Wire is fed by hand between two scouring wheels, and its underside rubs on the guard in front of the lower one. That guard is your part.

Datum: x from the left face of the hood that encloses the wheels, y rearward from the spindle axes, z up from the base. The lower wheel is 32 across, lies at x 9 to 34 and has its axis at z 54.5. The hood's front face is at y −15, with M4 threads at x 15 and 35, z 27. Its mouth begins at z 33, and its foot fills everything below z 12.

An upper guard ends at z 79. The feed opening between the two should be about 15 high, and the user closes it to 6 by moving each guard 4.5. The wheel turns at 4,500 rpm and throws copper dust. No coating may rub off on the wire. We build 500 machines a year.

Wire slides over the upper edge all day and would wear through any coating, so I use bare stainless steel 304, 1.2 thick. It is cut by laser, bent and rolled, then tumbled to take the burr off that edge.

The sheet is 50 wide and covers the wheel on both sides. A flat leg lies on the hood. At z 31 the sheet leans forward by 40 degrees, then curves back round the wheel on an inside radius of 22. Its lip ends near z 63.6, which leaves an opening of about 15, and clears the wheel by about 3.

Two slots, 4.5 wide, run down the leg and out at its lower end. The screws sit at their upper ends, so the guard can only be raised from here, and 4.5 is well within their length. The leg ends at z 12.5, just above the hood's foot.

The model, in FreeCAD:

```python
"""Lower wheel guard."""

import FreeCAD as App
import Part
from FreeCAD import Vector
import math

CLEAR = {3: 3.4, 4: 4.5, 5: 5.5, 6: 6.6}            # clearance holes
SHIELD_W, SHIELD_T, SHIELD_R = 50, 1.2, 22          # the wheel guards
SHIELD_ANGLE, SHIELD_BEND, SHIELD_FLAT = 40, 2, 2
SHIELD_SLOT, SHIELD_PITCH = CLEAR[4], 20
LOWER_SHIELD = (31, 18.5, 27)
SHIELD_SCREW_X = [SHIELD_W / 2 + side * SHIELD_PITCH / 2 for side in (-1, 1)]


def polar(radius, angle):
    """A vector in y and z, its angle in degrees from +y towards +z."""
    a = math.radians(angle)
    return Vector(0, radius * math.cos(a), radius * math.sin(a))


def arc(centre, radius, start, end):
    """An arc in y and z about centre, from one angle to the other."""
    return Part.Arc(*[centre + polar(radius, a)
                      for a in (start, (start + end) / 2, end)]).toShape()


def line(start, end):
    return Part.LineSegment(start, end).toShape()


def slot(x, z, length):
    """An upright slot through the flat; x and z are its lower centre."""
    r = SHIELD_SLOT / 2
    top = z + length
    wire = Part.Wire([
        Part.Arc(Vector(x - r, 0, z), Vector(x, 0, z - r), Vector(x + r, 0, z)).toShape(),
        line(Vector(x + r, 0, z), Vector(x + r, 0, top)),
        Part.Arc(Vector(x + r, 0, top), Vector(x, 0, top + r), Vector(x - r, 0, top)).toShape(),
        line(Vector(x - r, 0, top), Vector(x - r, 0, z)),
    ])
    return Part.Face(wire).extrude(Vector(0, -SHIELD_T, 0))


def wheel_guard(bend_height, leg, screw_height):
    """Drawn leg upward. Origin: middle of the back face, where the bend begins."""
    screw = abs(screw_height - bend_height)

    # centres of the bend and of the curved shield
    bend = Vector(-SHIELD_W / 2, -SHIELD_BEND - SHIELD_T, 0)
    shield = (bend + polar(SHIELD_BEND + SHIELD_T + SHIELD_R, -SHIELD_ANGLE)
              + polar(SHIELD_FLAT, -SHIELD_ANGLE - 90))
    first, last = 180 - SHIELD_ANGLE, 180 + SHIELD_ANGLE

    # back face downward, then front face upward
    back_bend = arc(bend, SHIELD_BEND + SHIELD_T, 0, -SHIELD_ANGLE)
    back_shield = arc(shield, SHIELD_R, first, last)
    front_shield = arc(shield, SHIELD_R + SHIELD_T, last, first)
    front_bend = arc(bend, SHIELD_BEND, -SHIELD_ANGLE, 0)
    back_top = Vector(-SHIELD_W / 2, 0, leg)
    front_top = Vector(-SHIELD_W / 2, -SHIELD_T, leg)

    profile = Part.Wire([
        line(back_top, bend + polar(SHIELD_BEND + SHIELD_T, 0)),
        back_bend,
        line(bend + polar(SHIELD_BEND + SHIELD_T, -SHIELD_ANGLE), shield + polar(SHIELD_R, first)),
        back_shield,
        line(shield + polar(SHIELD_R, last), shield + polar(SHIELD_R + SHIELD_T, last)),
        front_shield,
        line(shield + polar(SHIELD_R + SHIELD_T, first), bend + polar(SHIELD_BEND, -SHIELD_ANGLE)),
        front_bend,
        line(bend + polar(SHIELD_BEND, 0), front_top),
        line(front_top, back_top),
    ])
    guard = Part.Face(profile).extrude(Vector(SHIELD_W, 0, 0))

    for x in SHIELD_SCREW_X:
        guard = guard.cut(slot(x - SHIELD_W / 2, screw, leg))
    return guard


result = wheel_guard(*LOWER_SHIELD)
Part.show(result)
```
